- Turns the tool drum of a floor grinder, driven by chain from a gearmotor.
- Chain: ISO 606 10B-1, pitch 15.875 mm, rollers 10.16 mm, 9.65 mm between inner plates. It is self-lubricating and runs in a closed case without oil.
- The driving sprocket has 17 teeth and turns at 145 rpm. The drum should turn at about 43 rpm.
- Seat: the flat end of a bearing cup, 190 mm across. From it rises a pilot 143.9 mm in diameter and 9 mm high, and it has eight M8 threads on a 166 mm circle. The chain's mid-plane lies 4 mm above this seat.
- Torque: 310 N m continuous, 465 N m at peak, in both directions.
- Need: 400 a year.

The ratio sets the teeth: 145 × 17 / 43 gives 57, on a pitch diameter of 288 mm. Peak chain pull is 465 / 0.144 = 3.2 kN.

With no oil on the teeth, wear decides the material. I cut the sprocket by laser from wear plate of 450 HB. The teeth are hard from the start, and a thin ring needs no heat treatment that could warp it. Tumbling removes the burrs, and oil is enough protection in a closed case.

The plate is 8 mm thick. That centres it on the chain's mid-plane and leaves 0.8 mm to the link plates on each side. A laser edge is not round enough to centre a sprocket, so the 144 mm bore is milled to size and sits on the pilot. Eight 9 mm holes take the screws. At peak they share 465 / 0.083 = 5.6 kN, or 0.7 kN each, which clamping friction carries.

CAD program (FreeCAD, mm):

```python
"""Drum sprocket."""

import math
import FreeCAD as App
import Part
from FreeCAD import Vector

DRUM_TURN = -86
CLEAR = {3: 3.4, 4: 4.5, 5: 5.5, 6: 6.6, 8: 9, 10: 11, 12: 13.5, 16: 17.5}


def polar(r, angle, centre=Vector(0, 0, 0)):
    return centre + Vector(r * math.cos(math.radians(angle)), r * math.sin(math.radians(angle)), 0)


def ring(count, d, start=0, centre=Vector(0, 0, 0)):
    return [polar(d / 2, start + 360 * k / count, centre) for k in range(count)]


SPROCKET_T = 8
SPROCKET_BORE = 144
SPROCKET_BOLTS = ring(8, 166, 22.5)
CHAIN_PITCH = 15.875
ROLLER_D = 10.16
BIG_TEETH = 57


def round_cuts(at, d):
    return [Part.makeCylinder(d / 2, SPROCKET_T, p) for p in at]


def pitch_radius(teeth):
    return CHAIN_PITCH / 2 / math.sin(math.pi / teeth)


def sprocket_face(teeth):
    """A roller seat on +x, flanks struck from the neighbouring rollers, and a land at each tip."""
    seat, half = ROLLER_D / 2 + 0.15, 180 / teeth
    flank, rise = CHAIN_PITCH - seat, 24
    here, next_roller = polar(pitch_radius(teeth), 0), polar(pitch_radius(teeth), 2 * half)
    up = [polar(flank, half - 90 + a, next_roller) for a in (0, rise / 2, rise)]
    down = [polar(flank, half + 90 - a, here) for a in (rise, rise / 2, 0)]
    tooth = [
        Part.Arc(polar(seat, -90 - half, here), polar(seat, 180, here), up[0]).toShape(),
        Part.Arc(*up).toShape(),
        Part.LineSegment(up[2], down[0]).toShape(),
        Part.Arc(*down).toShape(),
    ]
    edges = [edge.rotated(Vector(0, 0, 0), Vector(0, 0, 1), 2 * half * k) for k in range(teeth) for edge in tooth]
    return Part.Face(Part.Wire(edges))


# a roller seat lies at -4 degrees from +x, and comes to -y when the drum is turned by DRUM_TURN
profile = sprocket_face(BIG_TEETH).rotated(Vector(0, 0, 0), Vector(0, 0, 1), -90 - DRUM_TURN)
sprocket = profile.extrude(Vector(0, 0, SPROCKET_T))
sprocket = sprocket.cut(round_cuts([Vector(0, 0, 0)], SPROCKET_BORE) + round_cuts(SPROCKET_BOLTS, CLEAR[8]))

result = sprocket
Part.show(result)
```
